Smooth plastic fingertips would let an eraser slip, so each of a toy claw's three fingers needs a soft, grippy covering. The fingertip is 4 mm thick and 5.6 mm wide with a round end of 2 mm radius. Its gripping face is flat for at least 12 mm below the start of the round. On the back, a small lug leaves a gap 1.6 mm wide that runs 2.2 mm down from the same level. Each finger presses with roughly 0.6 N, and three of them must hold 20 g. A child fits the covering by hand, without bottled glue. That makes 150,000 a year.

Holding 20 g takes 0.2 N of friction from 3 × 0.6 N of grip, a coefficient of 0.11. Foam should give well more than that, and it also yields round a ball or a corner.

I use a plain strip of self-adhesive foam, cut flat with a steel-rule die. It needs no mould, and the child peels it and sticks it on.

The strip covers 12 mm of the gripping face, wraps over the round end and runs 2 mm down the back. A pad that stopped at the tip would have a free edge just where things brush against it. Here the tail tucks behind the lug instead. That sets the thickness: 1.5 mm foam in a 1.6 mm gap.

At 4 mm wide the strip stays 0.8 mm inside each edge of the finger, so a pad stuck on slightly askew still lies on plastic.

The part in CadQuery (millimetres):

```python
"""Finger pad. A strip of self-adhesive foam on the finger's face and over its tip. Its y runs along the finger."""

import cadquery as cq

TIP_R = 2
PAD_T, PAD_W, PAD_FACE, PAD_TAIL = 1.5, 4, 12, 2

r = TIP_R + PAD_T

result = (
    cq.Workplane("XY")
    .workplane(offset=-PAD_W / 2)
    .moveTo(-TIP_R, -PAD_FACE)
    .lineTo(-TIP_R, 0)
    .threePointArc((0, TIP_R), (TIP_R, 0))
    .lineTo(TIP_R, -PAD_TAIL)
    .lineTo(r, -PAD_TAIL)
    .lineTo(r, 0)
    .threePointArc((0, r), (-r, 0))
    .lineTo(-r, -PAD_FACE)
    .close()
    .extrude(PAD_W)
)
```
